- Shelf inside a robot's controller hood, above a layer of cables.
- Datum: centre of the shelf; x across, y back.
- Four M3 standoffs, 50 mm high, hold it at (±49, ±87).
- An embedded computer, 260 g, stands on it with M3 threads underneath at (±40, -73) and (±40, -33).
- A circuit board of 104 x 100 mm stands on M3 standoffs at (±48, -14) and (±48, 78), with nuts below.
- Power supplies on the hood walls leave x = -59 to 70 free. A camera stands up to y = -104.
- Weight in all about 5 N.
- Fan-cooled indoor air; 120 a year.

Five newtons on four posts needs no ribs or flanges. A flat, laser-cut sheet of 1.5 mm galvanised steel is enough. As a beam on its end posts, it sags 5 x 174³ / (48 x 205,000 x 30) = 0.09 mm.

The outline is 108 x 184 mm. It covers the outer holes with 5 mm to the edge, and stays 5 mm from the nearer supply and 12 mm from the camera. The corners are rounded by 3 mm.

All twelve holes are 3.4 mm for M3, so one size serves posts, computer and board. Computer and board are fitted to the shelf on the bench, from both sides. The loaded shelf then goes in from above with four screws. Zinc already protects the sheet, so it needs no paint.

The part in CadQuery (millimetres):

```python
"""Deck."""

import cadquery as cq

CLEAR = {2.5: 2.9, 3: 3.4, 4: 4.5, 5: 5.5, 6: 6.6, 8: 9}  # clearance holes
DECK = (108, 184)
DECK_Y = 282
DECK_T = 1.5
DECK_HOLES = [(x, y) for x in (-49, 49) for y in (-87, 87)]
COMPUTER_Y = 229
COMPUTER_HOLES = (80, 40)
IO_Y = 314
IO_HOLES = [(x, y) for x in (-48, 48) for y in (-46, 46)]


def grid(wide, high):
    return [(x * wide / 2, y * high / 2) for x in (-1, 1) for y in (-1, 1)]


COMPUTER_SCREWS = [(x, COMPUTER_Y + y) for x, y in grid(*COMPUTER_HOLES)]
IO_POSTS = [(x, IO_Y + y) for x, y in IO_HOLES]

deck = (
    cq.Workplane("XY")
    .box(*DECK, DECK_T, centered=(True, True, False))
    .edges("|Z")
    .fillet(3)
    .faces(">Z")
    .workplane(origin=(0, 0, 0))
    .pushPoints(DECK_HOLES + [(x, y - DECK_Y) for x, y in COMPUTER_SCREWS + IO_POSTS])
    .hole(CLEAR[3])
)

result = deck
```
